This is the tread of a free-rolling wheel on a pool robot. It sets the axle 41 mm above the floor, and must roll over vinyl liner without marking it. The wheel it belongs to is polypropylene; from its inner plane outward it offers a rim ring of 34.3 to 36.3 mm radius between 2 and 31.1 mm, carried by six 2 mm ribs, and a disc whose edge lies at 32 mm radius from 28.7 to 31.1 mm. The wheel well leaves 46 mm of radius. Under water the whole robot presses with about 4 N at 64 rpm; on land one wheel may take 50 N. The water is chlorinated. 100,000 are needed a year.

The tread must be soft, stay on and keep a rolling radius of 41 mm. TPE, injected over the finished wheel, does this without a fitting step.

It fills the space from 32 mm radius outward and closes 2 mm deep under the inner edge of the rim. The ring is therefore buried on three sides, and the tyre cannot roll off it.

The tread is crowned, from 41 mm radius in the middle to 39.1 mm at the shoulders, which are rounded by 1 mm so that no sharp edge meets the liner. Each side has 24 grooves, 1.4 mm deep below the crown and 4 mm wide at their inner ends. They stop 3.2 mm short of the middle, so a plain band 6.4 mm wide rolls without bumps. The mould parts round that band, and the grooves widen toward the sides, so both halves pull straight off.

The model, in build123d:

```python
"""Tyre."""

import functools
import math
from build123d import *

DRAFT, RIB_DRAFT = 1.0, 0.6
WALL = 2.4
WHEEL_R = 41
WHEEL_W = 31.5
TREAD_ROWS, TYRE_IN_R, HUB_COVER_R, WHEEL_RIBS = 24, 32, 15, 6
WHEEL_PIN_D = 12
RECESS_FLOOR = 25
HUB_COVER_BEAD, RECESS_R, WHEEL_BARBS = RECESS_FLOOR + 2, HUB_COVER_R + 0.4, 3


def tan(degrees):
    return math.tan(math.radians(degrees))


def polygon(*corners):
    """Sketch through (x, y) corners; a third number rounds that corner."""
    with BuildSketch() as sketch:
        points = [c[:2] for c in corners]
        turn = sum(a[0] * b[1] - a[1] * b[0] for a, b in zip(points, points[1:] + points[:1]))
        Polygon(*(points if turn > 0 else points[::-1]), align=None)
        for x, y, radius in (c for c in corners if len(c) == 3):
            fillet(sketch.vertices().sort_by_distance((x, y, 0))[0], radius)
    return sketch.sketch.face()


def section(*corners):
    """Half section through (r, z) corners, to revolve about z."""
    return Plane.XZ * polygon(*corners)


def box_sketch(x0, x1, y0, y1, radius=0):
    return polygon(*[(x, y, radius) if radius else (x, y) for x, y in ((x0, y0), (x1, y0), (x1, y1), (x0, y1))])


def drafted(sketch, z0, z1, angle=DRAFT, on=Plane.XY):
    """A sketch at z0, extruded to z1; it narrows on the way by the draft angle, or widens if that is negative."""
    way = Vector(0, 0, math.copysign(1, z1 - z0))
    solid = Solid.extrude(Pos(0, 0, z0) * sketch, way * abs(z1 - z0))
    if angle:
        sides = [f for f in solid.faces() if abs(f.normal_at().Z) < 0.5]
        solid = solid.draft(sides, Plane((0, 0, z0), z_dir=way), angle)
    return on.location * solid


def post(diameter, z0, z1, angle=RIB_DRAFT):
    """A round boss or core pin with that diameter at z0."""
    tip = diameter / 2 - abs(z1 - z0) * tan(angle)
    return Solid.revolve(section((0, z0), (diameter / 2, z0), (tip, z1), (0, z1)), 360, Axis.Z)


def rib(x0, x1, y0, y1, z0, z1, angle=RIB_DRAFT):
    return drafted(box_sketch(x0, x1, y0, y1), z0, z1, angle)


def wheel_pin_bore(by=0):
    return post(WHEEL_PIN_D + 0.5 + by, RECESS_FLOOR + 0.1, 0, 0.55)


def barb_window():
    """The way through the floor of the hub recess by which the core reaches the back of a barb."""
    with BuildPart() as part:
        add(rib(HUB_COVER_R - 2, RECESS_R + 1, -3.5, 3.5, RECESS_FLOOR - 3, HUB_COVER_BEAD + 0.55, DRAFT))
        add(post(2 * RECESS_R + 0.1, RECESS_FLOOR - 3, WHEEL_W, RIB_DRAFT), mode=Mode.INTERSECT)
    return part.part


@functools.cache
def make_wheel():
    """Origin on the inner side, z outward."""
    face, r = WHEEL_W - 0.4, RECESS_R
    with BuildPart() as part:
        revolve(section((0, WHEEL_W), (r, WHEEL_W), (TYRE_IN_R, face), (TYRE_IN_R, face - WALL), (r + 2.2, face - WALL), (r + 2.1, RECESS_FLOOR - 2.2), (8.4, RECESS_FLOOR - 2.2), (8.1, 2.4), (0, 2.4)), Axis.Z)
        revolve(section((34.3, face), (36.3, face), (36, 2), (34.6, 2)), Axis.Z)
        with PolarLocations(0, WHEEL_RIBS):
            add(rib(7, 35.4, -1, 1, face - WALL + 0.1, 4))
        add(post(2 * r, RECESS_FLOOR, WHEEL_W, -RIB_DRAFT), mode=Mode.SUBTRACT)
        # three barbs hold the hub cover, whose ring bends between them
        catch = HUB_COVER_BEAD + 0.55
        barb = section((r + 0.3, catch), (r + 0.3, catch + 2.4), (r - 0.6, catch + 0.5), (r - 0.6, catch))
        with PolarLocations(0, WHEEL_BARBS, 180 / WHEEL_RIBS):
            add(barb_window(), mode=Mode.SUBTRACT)
            add(Solid.revolve(Rot(0, 0, -10) * barb, 20, Axis.Z))
        add(wheel_pin_bore(), mode=Mode.SUBTRACT)
    return part.part


middle, shoulder, face = WHEEL_W / 2, WHEEL_R - 1.9, WHEEL_W - 0.4
with BuildPart() as part:
    with BuildSketch(Plane.XZ) as half:
        with BuildLine():
            ThreePointArc((shoulder, 0), (WHEEL_R, middle), (shoulder, face))
            Polyline((shoulder, face), (TYRE_IN_R, face), (TYRE_IN_R, face - WALL), (TYRE_IN_R + 0.5, 0), (shoulder, 0))
        make_face()
        fillet(half.vertices().group_by(Axis.X)[-1], 1)
    revolve(axis=Axis.Z)
    with PolarLocations(0, TREAD_ROWS):
        for way in (1, -1):
            add(rib(WHEEL_R - 1.4, WHEEL_R + 2, -2, 2, middle + 3.2 * way, middle + 18 * way, -DRAFT), mode=Mode.SUBTRACT)
    add(make_wheel(), mode=Mode.SUBTRACT)

result = part.part
```
